This is the rotating top of a drone's outrunner motor. It joins magnet ring, shaft and propeller. Datum: the top edge of the steel magnet ring, heights upward.

The ring is 88.6 mm outside and 85.6 inside. The shaft is 12 mm; its 16 mm head rests on the cap at +3 and also centres the propeller, which is held by two M4 screws 28 mm apart. The upper bearing's inner ring, 15.8 mm, ends at -4. The fixed tower round it also ends at -4, out to 18 mm radius. The windings reach -1.5 between radii of 30 and 39 mm. The stator's iron, out to 40.5 mm radius, and the magnets, from 40.9 mm out to the ring, end at -4.

It passes 6 N m and 150 N of lift at up to 3,700 rpm, from -10 °C to a hot motor. The windings need cooling; air can enter through the motor's base. 1,200 a year.

Concentricity matters most at 3,700 rpm, so spigot and bore are turned in one chucking, from 6061. Threads, recess and channels follow.

The spigot enters the ring by 3 mm. A 1 mm land with 0.04 mm of interference a side centres it. From 20 to -10 °C the aluminium shrinks away from the steel by about 0.014 mm, so the press fit alone is not trusted with the torque. Below the land a 0.05 mm gap takes retaining compound. At 6 N m that bond sees about 0.6 MPa.

A small boss reaches down to the bearing's inner ring only, and the rest stays 1 mm above the tower. An annular recess clears the windings by 1 mm and leaves 3.5 mm of metal between the channels. The hub inside it keeps 6 mm for the M4 threads.

Ten radial channels, 11.1 mm wide, run out above the ring's edge through openings 1.7 mm high. They also cut through the spigot, and the roof over them is 1.3 mm thick. They make the cap a fan that draws air past the windings.

CAD program (CadQuery, mm):

```python
"""Motor cap. The magnet ring's top edge, the datum, lies at z = 58."""

import cadquery as cq

MOTOR_D = 88.6
MOTOR_TOP = 61
YOKE_WALL = 1.5
CAP_RIM = 3
CAP_T = 3.5
SKIRT, SKIRT_IN, YOKE_PRESS = 3, 40, 0.04       # the cap's spigot, which is pressed into the yoke: length, inner radius, interference a side
YOKE_LAND, YOKE_BOND = 1, 0.05                  # its pressed land, which centres the yoke, and the bond line below that. Retaining compound on spigot and shoulder carries the torque, also in frost
FANS, FAN_WIDE, FAN_FROM, FAN_ROOF = 10, 11.113, 26, 1.3
STATOR_Z = 34
STACK = 20
SHAFT_D = 12
RING_D = 15.5
HUB_SCREWS = 14


def turned(profile):
    """A solid of revolution about z from corners (radius, z)."""
    return cq.Workplane("XZ").polyline(profile).close().revolve(360, (0, 0), (0, 1))


TOWER_TOP = STATOR_Z + STACK
YOKE_IN = MOTOR_D / 2 - YOKE_WALL
CAP_HUB, CAP_SEAM = 19.5, MOTOR_TOP - CAP_RIM
CAP_UNDER = [(RING_D / 2, TOWER_TOP), (RING_D / 2, CAP_SEAM - SKIRT), (YOKE_IN - 0.3, CAP_SEAM - SKIRT), (YOKE_IN - YOKE_BOND, CAP_SEAM - SKIRT + 0.3),
             (YOKE_IN - YOKE_BOND, CAP_SEAM - YOKE_LAND - 0.2), (YOKE_IN + YOKE_PRESS, CAP_SEAM - YOKE_LAND), (YOKE_IN + YOKE_PRESS, CAP_SEAM), (MOTOR_D / 2, CAP_SEAM)]
CAP_BORE = SHAFT_D - 0.03
CAP_RIM_CHAMFER = [(MOTOR_D / 2 - 0.8, MOTOR_TOP), (MOTOR_D / 2, MOTOR_TOP - 0.8)]
CAP_LEAD_IN = [(CAP_BORE / 2 + 0.4, MOTOR_TOP), (CAP_BORE / 2, MOTOR_TOP - 0.4)]

base = cq.Workplane("XY", origin=(0, 0, TOWER_TOP))

part = turned([(CAP_BORE / 2, TOWER_TOP), *CAP_UNDER, *CAP_RIM_CHAMFER[::-1], *CAP_LEAD_IN])
windings = base.circle(SKIRT_IN).circle(CAP_HUB).extrude(MOTOR_TOP - CAP_T - TOWER_TOP)       # room for the windings
fans = (
    base.polarArray(FAN_FROM + MOTOR_D / 4, 180 / FANS, 360, FANS)
    .slot2D(MOTOR_D / 2 + FAN_WIDE, FAN_WIDE)
    .extrude(MOTOR_TOP - FAN_ROOF - TOWER_TOP)
)
screws = (
    cq.Workplane("XY")
    .pushPoints([(-HUB_SCREWS, 0), (HUB_SCREWS, 0)])
    .circle(2)
    .extrude(2 * MOTOR_TOP)
)

result = part.cut(windings).cut(fans).cut(screws)
```
